A series motor that turns 1,150 W into 780 W needs its own cooling, with air drawn forward over the coils through a 52 mm eye and thrown outward. Measured rearward from the front bearing's rear face, the shaft has a 15 mm knurled land from 2 to 18 mm that ends at a 17 mm shoulder; screw heads reach back to 4 mm, the wall with the eye stands at 20 mm, and fixed parts leave a clear circle of 78 mm. The part goes on from the front, turns at up to 19,000 rpm, and is made 3,000 times a year.

Air enters at the middle and leaves at the rim, so this is a radial fan: a 75 mm disc 2 mm thick with 19 straight blades on the side toward the eye. The blades start 22.5 mm from the axis, inside the eye's 26 mm radius, so they catch the air as it enters.

At 19,000 rpm the rim runs at 75 m/s. The hoop stress of a thin ring at that speed is 1,360 x 75² = 7.65 MPa, low for glass-filled nylon. Moulding also forms all the blades at once; they taper slightly and have rounded roots.

The fan is 12 mm long and sits against the shaft's shoulder, with 2 mm free at either end. Its bore is 0.1 mm under the land over the front half, which grips the knurl. The rear half opens to 15.6 mm and guides the fan on.

The part in FreeCAD (millimetres):

```python
"""Fan. Radial fan, pressed on the shaft's knurl. Origin on the axis at its front face, 6 mm behind the front bearing's rear face; z points rearward"""

import math
import FreeCAD as App
import Part
from FreeCAD import Vector

ROOT_R = 0.6
FAN_D = 75
FAN_L = 12
FAN_SEAT_D = 15
BLADES = 19
BLADE_L = 14
BLADE_T = 1.2
Z = Vector(0, 0, 1)


def turn(profile):
    """Revolves (radius, z) about Z."""
    points = [Vector(r, 0, z) for r, z in profile]
    return Part.Face(Part.makePolygon(points + points[:1])).revolve(Vector(), Z, 360)


def level(part, at):
    """The straight edges that lie wholly at the height at."""
    return [e for e in part.Edges
            if type(e.Curve) is Part.Line and all(abs(v.Z - at) < 1e-4 for v in e.Vertexes)]


seat = FAN_SEAT_D / 2
fan = turn([(seat - 0.05, 0), (FAN_D / 2, 0), (FAN_D / 2, 2), (seat + 2.7, 2), (seat + 2.5, FAN_L), (seat + 0.3, FAN_L), (seat - 0.05, FAN_L / 2)])
hub_root = [e for e in fan.Edges
            if type(e.Curve) is Part.Circle and abs(e.Curve.Radius - (seat + 2.7)) < 1e-4]
fan = fan.makeFillet(1, hub_root)

# One blade, drafted on all sides; the wedge grows along y and is then stood up
middle = (FAN_D - BLADE_L) / 2 - 1
draft = (FAN_L - 2) * math.tan(math.radians(0.6))
x, y = BLADE_L / 2, BLADE_T / 2
blade = Part.makeWedge(
    middle - x, 2, -y, -y + draft, middle - x + draft,
    middle + x, FAN_L, y, y - draft, middle + x - draft,
).rotated(Vector(), Vector(1, 0, 0), 90)

fan = fan.multiFuse([blade.rotated(Vector(), Z, i * 360 / BLADES) for i in range(BLADES)])
fan = fan.makeFillet(ROOT_R, level(fan, 2))

result = fan
Part.show(result)
```
